A robot's work lamps are held by their tubular handles, two clamps to a lamp. Design the clamp.

- Tube: aluminium, 42 mm across, 3 mm wall, not to be dented.
- The tube's middle lies 50 mm from a flat mounting plate, 3 or 5 mm thick.
- The plate has two 4.5 mm holes for M4 screws that come from behind. They lie 14 mm apart along the tube, and 10 mm to one side of its middle.
- Room along the tube: 28 mm.
- A lamp weighs up to 0.8 kg, and its head overhangs the clamps; jolts reach 5 g, so a clamp sees up to 75 N.
- Users slide and turn the lamp, or take it out, with one hex key and without loosening the clamp from the plate.
- 80 a year, indoors.

Both mounting screws lie on one side of the tube's middle, and I use that: the foot is slit right through into two legs, and only one of them is screwed down. The other ends 1.5 mm short of the plate, so it is free to move when the pinch screw draws it in.

The clamp is milled from 6061, 26 mm wide. Its bore of 42.04 mm lies round the tube almost without play, so it grips all round and does not dent. The ring is 3 mm thick, thin enough to bend as the 3 mm slit closes, and 6 mm fillets lead it into the 36 mm foot.

One M5 screw crosses the legs 32 mm from the tube's middle, through a clear hole in the free leg and a thread in the fixed one. It is the only screw that a user touches. The M4 threads are 10 mm deep, and their drilled ends stop 2.5 mm short of it.

The model, in CadQuery:

```python
"""Lamp clamp."""

import math
import cadquery as cq

HANDLE_D = 42
CLAMP_H, CLAMP_D, CLAMP_W, CLAMP_T, CLAMP_SLIT, CLAMP_PINCH, CLAMP_FOOT, CLAMP_HOLE, CLAMP_RELIEF = 50, 48, 36, 26, 3, 32, 10, 7, 1.5
CLEAR = {3: 3.4, 4: 4.5, 5: 5.5, 6: 6.6, 8: 9}
COARSE = {3: 0.5, 4: 0.7, 5: 0.8, 6: 1, 8: 1.25}
X, Y = (1, 0, 0), (0, 1, 0)
SIDES = (1, -1)


def drill(body, spots, d, depth, way):
    """Holes from the spots along way."""
    for p in spots:
        body = body.cut(cq.Workplane(cq.Plane(origin=p, normal=way)).circle(d / 2).extrude(depth))
    return body


def tap(body, spots, size, depth, way):
    """Blind tapped holes, drilled three pitches deeper."""
    body = drill(body, spots, size, depth, way)
    return drill(body, spots, round(size - COARSE[size], 1), depth + math.ceil(3 * COARSE[size]), way)


jaws = (
    cq.Workplane("XY")
    .polyline([
        (0, -CLAMP_W / 2),
        (0, CLAMP_W / 2),
        (-CLAMP_H, CLAMP_W / 2),
        (-CLAMP_H, 0),
        (-CLAMP_H + CLAMP_RELIEF, 0),
        (-CLAMP_H + CLAMP_RELIEF, -CLAMP_W / 2),
    ])
    .close()
    .extrude(CLAMP_T / 2, both=True)
)
bore = cq.Workplane("XY").circle(HANDLE_D / 2 + 0.02).extrude(CLAMP_T / 2, both=True)
slit = cq.Workplane("XY").box(CLAMP_H, CLAMP_SLIT, CLAMP_T).translate((-CLAMP_H / 2, 0, 0))

part = (
    cq.Workplane("XY")
    .circle(CLAMP_D / 2)
    .extrude(CLAMP_T / 2, both=True)
    .union(jaws)
    .edges("|Z")
    .edges(cq.selectors.BoxSelector((-CLAMP_D / 2, -CLAMP_D, -CLAMP_T), (-1, CLAMP_D, CLAMP_T)))
    .fillet(6)
    .cut(bore)
    .cut(slit)
)
part = drill(part, [(-CLAMP_PINCH, -CLAMP_W / 2, 0)], CLEAR[5], CLAMP_W / 2, Y)
part = drill(part, [(-CLAMP_PINCH, 0, 0)], 5, CLAMP_W / 2, Y)
part = tap(part, [(-CLAMP_H, CLAMP_FOOT, s * CLAMP_HOLE) for s in SIDES], 4, 10, X)

result = part
```
